- Job: the middle step of a small gear motor, taking drive from one nylon gear to another.
- It turns on a fixed 1.5 mm steel pin, between two thrust faces 7.8 mm apart. The lower face is z = 0.
- Driven by a 9-tooth spur pinion, module 0.5, 20°, profile shift +0.35, whose axis is 10.5 mm away. Its teeth span z = −1.8 to 3.2.
- Drives a 38-tooth gear, module 0.5, shift −0.35, with its axis 11.75 mm away. It spans z = 3.4 to 7.8 and passes over anything wide below it.
- Up to 780 rpm; 0.047 N m when the output is stalled.
- Runs dry in a closed housing.
- 200,000 a year.

The centre distances settle the teeth: 33 to mesh with the driving pinion and 9 to drive the large gear. Both rows are one acetal moulding, which runs dry on steel and on its nylon mates.

The 33-tooth wheel is 2.5 mm thick, so it stays under the large gear even when the part floats up. The 9-tooth row continues to 7.5 mm, which leaves 0.3 mm end play. At stall its teeth carry 0.047 / 0.00225 = 21 N over about 4 mm of face. A +0.35 shift thickens their roots and leaves 1 mm of wall round the 1.6 bore.

A ring-shaped recess thins the wheel to a 1.4 mm web, closer to its 1.25 mm rim, so it cools evenly and stays round. The small row stands on the wide one, so one mould half can form both and let them go in one direction.

The model, in CadQuery:

```python
"""Idler gear."""

import math
import cadquery as cq

SIDES = (-1, 1)            # left, right

MODULE, PRESSURE, SHIFT, BACKLASH = 0.5, 20, 0.35, 0.1
SMALL_T = 9
IDLER_T = 33
IDLER_Z = (7.9, 10.4, 15.4)
GEAR_BORE = 1.6


def flank(teeth, shift, addendum=1):
    """Half an involute tooth as (radius, angle from its middle), from root to tip."""
    pitch, angle = MODULE * teeth / 2, math.radians(PRESSURE)
    base, root, tip = pitch * math.cos(angle), pitch - MODULE * (1.25 - shift), pitch + MODULE * (addendum + shift)
    half = (MODULE * (math.pi / 2 + 2 * shift * math.tan(angle)) - BACKLASH / 2) / (2 * pitch) + math.tan(angle) - angle
    start = max(base, root + 0.05)
    radii = [start + (tip - start) * k / 3 for k in range(4)]
    points = [(r, half - math.tan(math.acos(base / r)) + math.acos(base / r)) for r in radii]
    return [(root, points[0][1] + 0.04 / root)] + points


def gear(teeth, shift):
    """The outline of a spur gear; a tooth points along X."""
    side = flank(teeth, shift, 0.9 if shift > 0 else 1)
    outline = cq.Workplane("XY")
    for k in range(teeth):
        turn = 2 * math.pi * k / teeth
        up, down = ([(r * math.cos(turn + s * a), r * math.sin(turn + s * a)) for r, a in side] for s in SIDES)
        outline = outline.lineTo(*up[0]) if k else outline.moveTo(*up[0])
        outline = (
            outline.lineTo(*up[1])
            .threePointArc(up[3], up[4])
            .lineTo(*down[4])
            .threePointArc(down[3], down[1])
            .lineTo(*down[0])
        )
    return outline.close()


low, step, high = IDLER_Z
groove = (
    cq.Workplane("XZ")
    .polyline([(3.4, step - low), (3.6, 1.4), (6, 1.4), (6.2, step - low)])
    .close()
    .revolve(360, (0, 0, 0), (0, 1, 0))
)
wheel = (
    gear(IDLER_T, -SHIFT).extrude(step - low)
    .union(gear(SMALL_T, SHIFT).extrude(high - low))
    .cut(groove)
    .faces(">Z").workplane(origin=(0, 0, 0))
    .hole(GEAR_BORE)
)

result = wheel
```
